Design the housing tube of a servo motor. It grips the wound stator core, sheds its heat and joins two end brackets. Positions run back from the front joint face.

- Core: 162.22 mm across, from 28 to 132, with a 6.3 mm clocking notch on top. It passes on 71.1 N m, at 110 °C with the tube at 100 °C. The tube may be heated to 150 °C for fitting.
- Front bracket: bore 166, 6.5 deep. Rear bracket, at 152: spigot 165.98, 6 long, with an O-ring in its own groove. Each has four M8 screws on a 184 circle, from 30°, reaching up to 14 mm in. Joints are watertight.
- Terminal box on top, centred at 119.5: M3 screws on a 31.75 square, and two at 146.7, 19 either side. Three 3.4 mm leads enter it from behind the core; an M4 earth screw sits inside.
- M12 bolts with 24 mm washers pass the corners, on a 200 circle at 45°.

Stay within 180 mm square. 10,000 a year.

The section can stay constant along the axis, so I extrude it in 6063-T6. The die gives fifteen 2.2 mm fins on each side, and four 6.8 mm holes that only need tapping. Where the fins pass two of those holes, the gaps are just 3 mm deep, to keep metal round the screws. The corners are cut back to a radius of 88 mm, where the bolts' washers end.

The 159 mm hole is bored to 162 from the rear, which leaves a 1.5 mm ledge as the core's stop. The core is then 0.22 mm tight. At 150 °C the tube grows by about 0.48 mm and the core drops in; at running heat 0.09 mm of grip is left. A 6 mm cross hole takes the clocking pin.

The lead slot, 24 x 8.5, starts 0.55 mm behind the core. The front spigot has an O-ring groove. Shrinking strains both ends, so spigot, rear bore and joint faces are finished with the core in place.

CAD program (CadQuery, mm):

```python
"""Frame. z = 0 is the front joint face; z points to the rear, and y up.

A name that ends in _AT is a distance behind the motor's mounting face, which lies 20 mm in front of the joint face.
"""

from math import cos, radians, sin, sqrt, tan
import cadquery as cq

LEAD_IN = 0.5
FLANGE = 180
FLANGE_T = 20
TIE_CIRCLE = 184
TIE_ANGLE = 30
TIE_THREAD = 18
SPIGOT_BORE = 166
SPIGOT_D = 165.98
SPIGOT_L = 6
GROOVE_D = 163.7
GROOVE_W = 2.15
GROOVE_FROM = 2
FRAME_AT, FRAME_L = FLANGE_T, 152
LAND_W, FIN_SPAN, CORNER_R, ROOT_R = 112, 108, 88, 86
FINS, FIN_T, SHALLOW_GAP = (0, 6.5, 13, 20, 27.5, 35.5, 43.5), 2.2, 3
TOP_GROOVES, TOP_GROOVE_W = 63, 5
FLUTE_PITCH, FLUTE_R, FLUTES, CORNER_FLUTES, LAND_FLUTES = 1.6, 0.45, 13, 9, 9
FRAME_HOLE = 159  # as extruded
LEAD_SLOT = (24, 8.5)
LEAD_SLOT_AT = 156.8
EARTH_X, EARTH_AT = -14.5, 145.5
BOX_AT = 139.5
FOOT_SCREWS = (38, 27.2)
POWER_SHELL = (34.92, 41.3, 31.75, 31.7)  # MS3102A22-22P, 1 3/8-18
STATOR_D = 162
STACK_AT = 48
LOCK_PIN = (6, 12)
LOCK_PIN_AT = 129
THREADS = {3: (0.5, 2.5, 3.4), 4: (0.7, 3.3, 4.5), 8: (1.25, 6.8, 9), 12: (1.75, 10.2, 13.5)}
SMALL_THREAD_L = 7
SHORT_THREAD_L = 4.8


def slope(angle):
    return tan(radians(angle))


def polar(radius, angle):
    return radius * cos(radians(angle)), radius * sin(radians(angle))


def circle_of(diameter, count, first=0):
    return [polar(diameter / 2, first + 360 * k / count) for k in range(count)]


def square_of(pitch):
    return [(x * pitch / 2, y * pitch / 2) for x, y in ((1, 1), (-1, 1), (-1, -1), (1, -1))]


def turned(*corners):
    """A round piece about the z axis, from half of its section through (radius, z)."""
    return cq.Workplane("XZ").polyline(corners).close().revolve(360, (0, 0), (0, 1))


def drilled_depth(size, length):
    """How deep the tap drill goes for a thread of that length."""
    return length + 1.5 * THREADS[size][0]


def tapped_hole(size, length):
    """A blind tapped hole, from its mouth down: the thread, and the drilled end with its point."""
    core, depth = THREADS[size][1] / 2, drilled_depth(size, length)
    return turned((0, 0), (size / 2, 0), (size / 2, -length), (core, -length), (core, -depth), (0, -depth - core / slope(70)))


def top_plane(height, z=0):
    """A level workplane at that height above the axis; its y points to the front."""
    return cq.Workplane(cq.Plane(origin=(0, height, z), xDir=(1, 0, 0), normal=(0, 1, 0)))


TIES = circle_of(TIE_CIRCLE, 4, TIE_ANGLE)
FOOT_HOLES = [(side * FOOT_SCREWS[0] / 2, -FOOT_SCREWS[1]) for side in (-1, 1)]
HALF = FLANGE / 2


def spigot_profile(face, way):
    """A spigot with its O-ring groove, from the tip to the joint face; way is the side it stands on."""
    r, root = SPIGOT_D / 2, GROOVE_D / 2
    steps = [(r - LEAD_IN, SPIGOT_L), (r, SPIGOT_L - LEAD_IN), (r, GROOVE_FROM + GROOVE_W), (root, GROOVE_FROM + GROOVE_W), (root, GROOVE_FROM), (r, GROOVE_FROM), (r, 0)]
    return [(radius, face + way * z) for radius, z in steps]


def extrusion():
    """The extrusion: finned sides, flat lands, and fluted corners that clear the mounting bolts."""
    length = SPIGOT_L + FRAME_L
    base = cq.Workplane("XY", origin=(0, 0, -SPIGOT_L))
    body = (
        base.rect(FLANGE, FIN_SPAN).extrude(length)
        .union(base.rect(LAND_W, FLANGE).extrude(length))
        .union(base.circle(CORNER_R).extrude(length))
    )

    tips = sorted({side * y for y in (*FINS, (FIN_SPAN - FIN_T) / 2) for side in (-1, 1)})
    gaps = cq.Workplane("XY", origin=(0, 0, -SPIGOT_L))
    for side in (1, -1):
        for low, high in zip(tips, tips[1:]):
            y = (low + high) / 2
            depth = SHALLOW_GAP if low >= FINS[-2] else HALF - sqrt(ROOT_R**2 - y**2)  # shallow over the screw port
            gaps = gaps.moveTo(side * HALF, side * y).rect(2 * depth, high - low - FIN_T)
        for x in (-TOP_GROOVES / 2, TOP_GROOVES / 2):
            gaps = gaps.moveTo(x, side * HALF).rect(TOP_GROOVE_W, 2 * (HALF - sqrt(ROOT_R**2 - x**2)))
    body = body.cut(gaps.extrude(length).edges("|Z").fillet(1.5))
    body = (
        body.edges("|Z")
        .filter(lambda e: max(abs(e.Center().x), abs(e.Center().y)) > HALF - 0.01)
        .fillet(0.8)
    )

    run = [HALF - (k + 1.3) * FLUTE_PITCH for k in range(FLUTES)]
    flutes = [(LAND_W / 2, y) for y in run] + [(x, FIN_SPAN / 2) for x in run[:-1]]
    flutes += [polar(CORNER_R, 44 + (k - CORNER_FLUTES // 2) * FLUTE_PITCH / radians(CORNER_R)) for k in range(CORNER_FLUTES)]
    flutes += [((TOP_GROOVES + TOP_GROOVE_W) / 2 + (k + 1) * FLUTE_PITCH, HALF) for k in range(LAND_FLUTES)]
    flutes = [(sx * x, sy * y) for x, y in flutes for sx in (-1, 1) for sy in (-1, 1)]

    cutter = cq.Workplane("XY", origin=(0, 0, -SPIGOT_L))
    return (
        body.cut(cutter.pushPoints(flutes).circle(FLUTE_R).extrude(length))
        .cut(cq.Workplane("XY", origin=(0, 0, -SPIGOT_L)).circle(FRAME_HOLE / 2).extrude(length))
        .cut(cq.Workplane("XY", origin=(0, 0, -SPIGOT_L)).pushPoints(TIES).circle(THREADS[8][1] / 2).extrude(length))
    )


def spigot_bore(face, way):
    """The bore that takes a spigot, from its mouth to its end."""
    return [(SPIGOT_BORE / 2 + LEAD_IN, face), (SPIGOT_BORE / 2, face + way * 2 * LEAD_IN), (SPIGOT_BORE / 2, face + way * (SPIGOT_L + LEAD_IN))]


FRAME_BORE = [*spigot_bore(FRAME_L, -1), (STATOR_D / 2 + LEAD_IN, FRAME_L - SPIGOT_L - LEAD_IN), (STATOR_D / 2, FRAME_L - SPIGOT_L - 3 * LEAD_IN),
              (STATOR_D / 2, STACK_AT - FRAME_AT), (FRAME_HOLE / 2, STACK_AT - FRAME_AT)]

frame = (
    extrusion()
    .cut(turned(*spigot_profile(0, -1), (FLANGE, 0), (FLANGE, -SPIGOT_L)))
    .cut(turned(*FRAME_BORE, (0, FRAME_BORE[-1][1]), (0, FRAME_L)))
)
for z in (0, FRAME_L - TIE_THREAD):
    frame = frame.cut(cq.Workplane("XY", origin=(0, 0, z)).pushPoints(TIES).circle(8 / 2).extrude(TIE_THREAD))

for points, thread_l in ((square_of(POWER_SHELL[2]), SMALL_THREAD_L), (FOOT_HOLES, SHORT_THREAD_L)):
    hole = tapped_hole(3, thread_l).val()
    holes = top_plane(HALF, BOX_AT - FRAME_AT).pushPoints(points).eachpoint(lambda loc: hole.moved(loc), True)
    frame = frame.cut(holes)

frame = (
    frame
    .cut(top_plane(HALF, EARTH_AT - FRAME_AT - 2 * (EARTH_AT - BOX_AT) + 2 * (EARTH_AT - BOX_AT)).center(EARTH_X, 0).circle(4 / 2).extrude(-15))
    .cut(top_plane(HALF, LOCK_PIN_AT - FRAME_AT).circle(LOCK_PIN[0] / 2).extrude(-15))
    .cut(top_plane(HALF, LEAD_SLOT_AT - FRAME_AT).slot2D(*LEAD_SLOT).extrude(-15))
)

result = frame
```
